- Small anchor at the edge of an opening in a drone's thin skin; it holds one screw of a flush lid.
- Datum: the screw's axis, and as z = 0 the underside of the glue on the skin's inside face, a line of 0.1 to 0.19 mm, up being outward.
- The opening's edge is 5 mm from the axis. Beyond it the skin is 0.95 to 1 mm polycarbonate, which may not be pierced.
- The lid has a round foot of 8 diameter under the screw, ending at z = -1.4.
- Screw: 2.9 x 9.5 tapping screw, of which about 7 mm comes through the foot.
- Load: a few newtons of suction; lids are opened for service, so the thread is used again and again.
- Room below: 12 mm.
- 960 a year.

At 960 a year a piece this small isn't worth a mould, and nylon powder printing makes a whole year's need in a few builds. PA12 also takes a tapping screw many times without cracking.

The tab is 12 mm wide and has two levels. A 10 mm long land lies against the skin's inside, from the opening's edge outward, and is bonded there: 120 mm² of glue for a few newtons, with no hole in the skin. Under the lid the top drops by 1.4 mm to meet the lid's foot, so the screw pulls the lid down to a firm stop and it ends flush.

Round the screw the body goes down to z = -8, which leaves 6.6 mm of nylon for the thread, nearly all of the screw's free length. The hole is 2.2 mm and open at the bottom, so that powder falls out. Toward the end of the land the body thins to 2 mm.

The part in build123d (millimetres):

```python
"""Lid tab. Its land, on z = 0, is bonded under the skin; the lid's screw stands on its origin."""

from build123d import *

LID_TAB = (10, 12, 8)
LID_STEP = 1.4
CUT = Mode.SUBTRACT


def across(y):
    """An upright sketch plane at y: its x runs along +x, its y up, and it faces -y."""
    return Plane((0, y, 0), x_dir=(1, 0, 0), z_dir=(0, -1, 0))


land, wide, deep = LID_TAB
with BuildPart() as tab:
    with BuildSketch(across(wide / 2)):
        Polygon((-land / 2, -LID_STEP), (land / 2, -LID_STEP), (land / 2, 0), (1.5 * land, 0), (1.5 * land, -2), (land / 2, -deep), (-land / 2, -deep), align=None)
    extrude(amount=wide)
    Cylinder(1.1, 3 * deep, mode=CUT)

result = tab.part
```
